Top cover of a prosthetic hand's forearm unit. It docks a watch and surrounds a dial. Datum: watch centre on its seat; x toward the elbow, z up.

- Watch: 39.3 mm round at its widest, at z 6.3, and 38.1 mm at z 9; lugs 20 mm apart. Pressed in and pulled out by one hand, at about 10 N.
- Dial at x 38: a 22.2 mm spool turns in the opening. Below it lies a 28 mm ring, top at z -1.4. Its three keys, 3.6 mm wide and 2 mm high, reach radius 13.3, one pointing at the watch. The cover must stop the ring turning under 0.5 N m.
- Frame below: top crowned to 40 mm radius across and 340 mm along, highest at x 11.5, z 1.9. It is recessed 45.5 mm round under the watch, to z -1.6, and 28.5 mm round at the dial, for ring and cover; a trough 18 mm wide runs along its middle from x -5 to 55.5, to z -5.4. Round 7.5 mm seats at x -43.5, y ±7.5, z -7.5; seats slotted ±0.4 mm along x at x 55.5, y ±6, z -7. M2.5 screws come from below.
- Close the frame's hatch, which runs from x -5.2 to 17 and is 31.7 mm wide. Under it slides a sledge, top at z -4.4, with springs in five open troughs, 6 mm apart from y -12 to 12.
- Rain, sweat, knocks. 200 a year.

Crowned skin, undercut clips and bosses in one piece, at 200 a year, point to sintered PA12, painted. The skin is 2 mm thick and follows the frame's crown.

Two clips rise between the lugs. They are 19.5 mm wide with 1.8 mm walls, and their lips lap the case by 0.5 mm, so they flex to let the watch out.

The dial's well is 23 mm, which leaves the spool 0.4 mm a side. Three notches take the ring's keys with 0.15 mm a side. At 0.5 N m the keys push with about 40 N together on 11 mm², under 4 MPa. A web under the skin backs the notch that faces the watch.

Four 7 mm bosses hold threaded inserts. The front pair locates the plate in its round seats. The rear pair floats in the slots, so a long print that is slightly off still fits. Ribs underneath shut the hatch.

The model, in FreeCAD:

```python
"""Cuff plate.

The watch's centre on its seat, the brief's datum, lies at x 46.5, z 37 here; the axes point the same way.
"""

import math
import FreeCAD as App
import Part
from FreeCAD import Vector

PLAY = 0.25  # a side, between printed faces that move
MATE = 0.15  # a side, where one printed piece sits in another
LONG, SHORT = 38, 31  # finger sizes; this part uses only the number of fingers, to place its ribs
FINGERS = {
    "index": ((93.4, -32.2, 6.5), -1, 0, LONG, 32),
    "middle": ((93.6, -13.4, 6.5), -1, 1.5, LONG, 35),
    "ring": ((93.2, 5.6, 4.5), 1.5, 3, LONG, 39.3),
    "little": ((91.6, 23.2, 1), 1, 1, SHORT, 36.8),
}
PLATE_T, PLATE_TOP, PLATE_CREST_X, PLATE_R_ACROSS, PLATE_R_ALONG = 2, 41, 58, 42, 340
PLATE_OUTLINE = [(-6.5, 0), (-3.5, 10), (8, 18.5), (28, 23.8), (52, 27.3), (74, 29.1)]
PLATE_OUTLINE += [(95, 25.3), (108, 13.5), (112, 0)]
WATCH_X = 46.5
SEAT_Z = 37
SEAT_D = 38
LUG_GAP = 20
LUG_REACH = 23
HORN_R = 25.5
HORN_WALL = 1.8
HORN_LEDGE = 5.1
HORN_LIP = [(20.4, 9.8), (19.6, 9.8), (19.1, 8.8), (19.5, 7.6), (19.9, 6)]
DIAL_X = 84.5
WELL_D = 23
WELL_LIP = 0.6
KEY_W = 3.6
KEY_REACH = 13.3
RING_FLANGE_D = 28
RING_RIM = 35.6
LINE_Z = 30
JOINER_X = 26.5
JOINER_L = 22
JOINER_Z = (-3.4, 2.6)
TROUGH_PITCH = 6
TAKE_UP = 15
NOSE_SCREWS = [(3, -7.5), (3, 7.5)]
NOSE_BOSS_Z = 29.5
PLATE_SCREWS, PLATE_BOSS_D, PLATE_BOSS_Z = [(102, -6), (102, 6)], 7, 30


def polar(r, angle):
    return r * math.cos(math.radians(angle)), r * math.sin(math.radians(angle))


TROUGHS = {n: (k - 2) * TROUGH_PITCH for k, n in enumerate([*reversed(list(FINGERS)), "thumb"])}


def block(x0, x1, y0, y1, z0, z1):
    return Part.makeBox(x1 - x0, y1 - y0, z1 - z0, Vector(x0, y0, z0))


def rod(d, z0, z1, x=0, y=0):
    return Part.makeCylinder(d / 2, z1 - z0, Vector(x, y, z0))


def under_plate(depth):
    """All that lies deeper than this under the plate's doubly curved face."""
    sections = []
    for x in range(-12, 121, 22):
        top = PLATE_TOP - (x - PLATE_CREST_X) ** 2 / (2 * PLATE_R_ALONG)
        arc = []
        for angle in (15, 90, 165):
            y, z = polar(PLATE_R_ACROSS - depth, angle)
            arc.append(Vector(x, y, top - PLATE_R_ACROSS + z))
        sections.append(Part.Wire([Part.Arc(*arc).toShape(), Part.makeLine(arc[-1], arc[0])]))
    return Part.makeLoft(sections, True, False, False, 8)


def plate_outline():
    points = PLATE_OUTLINE + [(x, -y) for x, y in PLATE_OUTLINE[-2:0:-1]]
    spline = Part.BSplineCurve()
    spline.interpolate(Points=[Vector(x, y, 0) for x, y in points], PeriodicFlag=True)
    return Part.Face(Part.Wire([spline.toShape()]))


pieces = [rod(PLATE_BOSS_D, PLATE_BOSS_Z, PLATE_TOP, x, y) for x, y in PLATE_SCREWS]
pieces += [rod(PLATE_BOSS_D, NOSE_BOSS_Z, PLATE_TOP, x, y) for x, y in NOSE_SCREWS]
pieces.append(rod(SEAT_D + 7, SEAT_Z - 1.5, PLATE_TOP, WATCH_X))
pieces.append(rod(RING_FLANGE_D, RING_RIM, PLATE_TOP, DIAL_X))
pieces.append(block(WATCH_X, DIAL_X, -KEY_W, KEY_W, RING_RIM, PLATE_TOP))  # a web backs the well's front notch
for y in TROUGHS.values():  # ribs shut the hatch
    rib = block(PLAY, JOINER_L - PLAY, -0.8, 0.8, JOINER_Z[1] + PLAY, 10)
    pieces.append(rib.translated(Vector(JOINER_X + TAKE_UP, y, LINE_Z)))
bosses = pieces[0].multiFuse(pieces[1:]).removeSplitter()
bosses = bosses.common(under_plate(PLATE_T / 2))

# a clip between two lugs; the watch is pressed in and pulled out by one hand
inner = HORN_R - HORN_WALL
round_r = 0.5
wall = [(inner, HORN_LEDGE - HORN_WALL), (inner, -7), (HORN_R, -7), (HORN_R, HORN_LEDGE - round_r)]
ledge = [(HORN_R - round_r, HORN_LEDGE), (LUG_REACH + 1, HORN_LEDGE), (LUG_REACH + 0.8, HORN_LEDGE + 1)]
dx, dz = polar(round_r, 45)
middle = Vector(HORN_R - round_r + dx, 0, SEAT_Z + HORN_LEDGE - round_r + dz)
outside = [Vector(x, 0, SEAT_Z + z) for x, z in wall]
inside = [Vector(x, 0, SEAT_Z + z) for x, z in [*ledge, *HORN_LIP, wall[0]]]
profile = Part.Wire([
    *Part.makePolygon(outside).Edges,
    Part.Arc(outside[-1], middle, inside[0]).toShape(),
    *Part.makePolygon(inside).Edges,
])
horn = Part.Face(profile).revolve(Vector(0, 0, 0), Vector(0, 0, 1), 360)
horn = horn.common(block(PLAY - LUG_GAP / 2, LUG_GAP / 2 - PLAY, -30, 30, 0, 50))
horn = horn.translated(Vector(WATCH_X, 0, 0))

plate = under_plate(0).common(plate_outline().extrude(Vector(0, 0, 50)))
top_face = max(plate.Faces, key=lambda f: f.CenterOfMass.z)
plate = plate.makeFillet(0.8, top_face.Edges)
plate = plate.fuse([horn, rod(SEAT_D, 30, SEAT_Z, WATCH_X)]).removeSplitter()
plate = plate.cut(under_plate(PLATE_T))
plate = plate.fuse(bosses).removeSplitter()

# the watch's dish, between the horns: over the plate's crest, but below the horns' lips
dish_h = PLATE_TOP + 0.1 - SEAT_Z
dish = Part.makeCone(SEAT_D / 2, SEAT_D / 2 + dish_h * 4 / 5, dish_h, Vector(WATCH_X, 0, SEAT_Z))
dish = dish.rotated(Vector(WATCH_X, 0, 0), Vector(0, 0, 1), 90)  # the seam lies clear of the plate
plate = plate.cut(dish).removeSplitter()

well = rod(WELL_D, 30, 45, DIAL_X)
well = well.rotated(Vector(DIAL_X, 0, 0), Vector(0, 0, 1), 180)  # the seam lies in the front notch
plate = plate.cut(well)
well_edges = [
    e for e in plate.Edges
    if all(
        v.Z > RING_RIM + 1 and abs(math.hypot(v.X - DIAL_X, v.Y) - WELL_D / 2) < 0.01
        for v in e.Vertexes
    )
]
plate = plate.makeFillet(WELL_LIP, well_edges)
plate = plate.cut(rod(RING_FLANGE_D + 2 * PLAY, 30, RING_RIM, DIAL_X))
notches = []
for angle in (60, 180, 300):
    notch = block(0, KEY_REACH + MATE, -KEY_W / 2 - MATE, KEY_W / 2 + MATE, 30, 45)
    notch.Placement = App.Placement(
        Vector(DIAL_X, 0, 0), App.Rotation(Vector(0, 0, 1), angle)
    ) * notch.Placement
    notches.append(notch)
plate = plate.cut(notches)

screws = [rod(3.5, PLATE_BOSS_Z, PLATE_BOSS_Z + 5, x, y) for x, y in PLATE_SCREWS]
screws += [rod(3.5, NOSE_BOSS_Z, NOSE_BOSS_Z + 4.7, x, y) for x, y in NOSE_SCREWS]
plate = plate.cut(screws)

result = plate.removeSplitter()
Part.show(result)
```
